A field robot's rear wheel legs must pull out 150 mm each to suit different row widths, then be clamped by hand tools. Design the member that joins a leg to the hollow cross beam. The beam's bore is 72 mm deep and 92 mm high and ends 704 mm from the robot's middle; the leg's inner face is at 710 mm when pushed in. Six M10 bolts pass through one upright wall of the beam, at 635, 590 and 510 mm from the middle and 23 mm above and below its centre line, into a loose nut bar inside your part. Nylon strips 0.5 mm thick go above and below it. A leg can carry 2 kN, acting up to 386 mm outside the beam's end when it is fully out and its castor points outward. Yearly need: 24.

A rectangular tube slides in the beam, welds to the leg and leaves room inside for the nut bar. I choose 70 × 90 × 3 mm steel tube, sawn to 380 mm. With the strips on, 0.5 mm of play remains above and below.

Two slots are milled through one wall only, 23 mm either side of the middle. Each is 285 mm long: 125 mm of bolt spacing, 150 mm of travel and one bolt diameter. Their ends therefore stop the leg at both limits. They are 13 mm wide, 1.5 mm more than the bolt on each side, so a loosened leg rides on its strips and not on the bolts.

Fully out, 2 kN × 386 mm is 772 N m. The slotted section has a modulus of about 22,300 mm³, which gives 35 MPa. The tail still reaches 224 mm into the beam, past the innermost bolts.

The part in FreeCAD (millimetres):

```python
"""Rear slide."""

import FreeCAD as App
import Part
from FreeCAD import Vector

BOTH = (-1, 1)
TRACK, TRACK_TRAVEL = 1500, 150  # each leg pulls out for tracks up to 1800
BOLT_ROW = 23  # the two rows of bolts, above and below a beam's middle
REAR_CLAMP_X = 635
CLAMP_STEPS = (0, 45, 125)
SLIDE, SLIDE_SLOT, SLIDE_TAIL = (70, 90, 3), 13, 305  # the slots clear the bolts by 1.5, so a loose leg rides on its glide strips
LEG = (80, 80, 4)


def slot(middle, travel, width, depth):
    """Slot along x, running from its middle into +y."""
    a, r = travel / 2, width / 2
    outline = Part.Wire([
        Part.LineSegment(middle + Vector(-a, 0, -r), middle + Vector(a, 0, -r)).toShape(),
        Part.Arc(middle + Vector(a, 0, -r), middle + Vector(a + r, 0, 0), middle + Vector(a, 0, r)).toShape(),
        Part.LineSegment(middle + Vector(a, 0, r), middle + Vector(-a, 0, r)).toShape(),
        Part.Arc(middle + Vector(-a, 0, r), middle + Vector(-a - r, 0, 0), middle + Vector(-a, 0, -r)).toShape(),
    ])
    return Part.Face(outline).extrude(Vector(0, depth, 0))


def rounded_bar(x, w, h, length, radius):
    bar = Part.makeBox(length, w, h, Vector(x, -w / 2, -h / 2))
    return bar.makeFillet(radius, [e for e in bar.Edges if e.BoundBox.XLength > length / 2])


def tube(x, section, length):
    """Rectangular hollow section, with corners of twice its wall."""
    w, h, wall = section
    outside = rounded_bar(x, w, h, length, 2 * wall)
    return outside.cut(rounded_bar(x, w - 2 * wall, h - 2 * wall, length, wall))


def track_slide(head):
    """Its origin is the outermost clamp bolt at the narrowest track; the slots' ends are the stops."""
    run = CLAMP_STEPS[-1] + TRACK_TRAVEL
    slide = tube(-SLIDE_TAIL, SLIDE, SLIDE_TAIL + head)
    slots = [
        slot(Vector(-run / 2, -SLIDE[0] / 2, s * BOLT_ROW), run - (SLIDE_SLOT - 10), SLIDE_SLOT, SLIDE[2])
        for s in BOTH
    ]
    return slide.cut(slots)


result = track_slide((TRACK - LEG[0]) / 2 - REAR_CLAMP_X)
Part.show(result)
```
